A toy robot's leg carrier moves in a small circle and must not twist; this piece, which rises and falls with it, takes the twist to the hub. With the piece's middle as datum, two upright steel rods, 2 mm thick, stand 15 mm to either side, and the piece is threaded onto them from their free ends during assembly. An acetal shoe, 16 mm long and grooved to suit the piece, slides 3.5 mm each way along it and passes a twist of up to 0.5 N m about the vertical. The carrier leaves 1.7 mm below the piece's mid-plane. The piece travels 3.5 mm up and down about 100 times a minute, and 200,000 are needed a year.

Two rods 30 mm apart take the twist as a couple of 0.5 / 0.030 = 17 N each, so the piece is a straight bar with an eye at each end. It is nylon, which slides on steel and on the acetal shoe.

The bar is 3.2 mm thick, which leaves 0.1 mm to the carrier below, and 4.4 mm wide. With the shoe at one end of its travel, the far rod is 10.5 mm from the shoe's edge. The bending there is 17 N × 10.5 mm, about 17 MPa, which nylon bears.

The eyes are 5.8 mm across and leave 24.2 mm between them. The shoe needs 23, so it never runs against them. Their holes have 0.2 mm of play on the rods. On the side where the rods enter, 1 mm chamfers catch them, because both must be found at once. The bar has no undercuts and needs only a plain two-part mould.

The part in CadQuery (millimetres):

```python
"""Crosshead. Rises and falls on two rods."""

import math
import cadquery as cq

PLAY = 0.2
PIN = 2
GUIDE_R = 30
GUIDE_SPREAD = 30
CROSSHEAD_WIDE = 4.4
CROSSHEAD_THICK = 3.2

GUIDE_Y = GUIDE_R * math.sin(math.radians(GUIDE_SPREAD))

eyes, half = [(0, s * GUIDE_Y) for s in (-1, 1)], CROSSHEAD_THICK / 2
bar = (
    cq.Workplane("XY")
    .box(CROSSHEAD_WIDE, 2 * GUIDE_Y, CROSSHEAD_THICK)
    .pushPoints(eyes)
    .circle(5.8 / 2)
    .extrude(half, both=True)
    .faces("<Z")
    .workplane(origin=(0, 0, 0))
    .pushPoints(eyes)
    .cskHole(PIN + PLAY, PIN + PLAY + 2, 90)
)

result = bar
```
